The robot's test stand needs short uprights between its bottom and top rails. Measured from the floor, the bottom rail's upper face is at 80 mm and the top rail's underside at 212 mm. Both rails are 100 mm wide, and their upright walls, 3 mm thick, lie at the outer faces. The rails' outer corners are rounded to 6 mm. One upright stands at the middle of each 1,100 mm rail.

Design it for 12 kN straight down. That is the whole load of one side of the stand when the robot's arm is stretched out over it. The stand is used indoors and is never taken apart. There are five uprights in a stand, so we need 300 a year.

The upright fills a 132 mm gap and passes 12 kN from rail to rail. I saw it from S235 square tube, 100 × 100 × 3, and weld it to both rails.

At this width two of its walls stand in line with the rails' upright walls. The load then runs from wall to wall, instead of bending the rails' thin faces, as a narrower post in the middle would. It crosses in the weld: over the rails' rounded corners these two walls have a gap under them, 0.8 mm at the inner face and 6 mm at the outer, and the weld must fill it along the 88 mm straight part of each wall. Even if these two welds took everything, 3 mm thick, they would see 12,000 / (2 × 88 × 3) = 23 MPa.

The section has about 1,140 mm², so the stress is 12,000 / 1,140 = 10.5 MPa. A piece this short and wide does not buckle at that load. A thinner wall would carry it too, but 3 mm matches the rails at the weld. Two square cuts make the whole part; it has no holes.

The part in FreeCAD (millimetres):

```python
"""Stand strut. It stands on z = 0, which is the bottom rail's upper face, 80 mm above the floor."""

import FreeCAD as App
import Part
from FreeCAD import Vector

STAND_H = 280
DECK_T = 8
POST, POST_WALL, TOP_RAIL_H, FOOT_RAIL_H = 100, 3, 60, 80
POST_H = STAND_H - DECK_T
STRUT_H = POST_H - TOP_RAIL_H - FOOT_RAIL_H


def rounded_bar(w, h, r, length):
    bar = Part.makeBox(w, h, length, Vector(-w / 2, -h / 2, 0))
    corners = [e for e in bar.Edges if abs(e.CenterOfMass.z - length / 2) < 1e-6]
    return bar.makeFillet(r, corners)


def box_section(w, h, wall, r, length):
    outer = rounded_bar(w, h, r, length)
    inner = rounded_bar(w - 2 * wall, h - 2 * wall, r - wall, length)
    return outer.cut(inner)


w = POST
h = POST
wall = POST_WALL
length = STRUT_H

tube = box_section(w, h, wall, 2 * wall, length)

result = tube
Part.show(result)
```
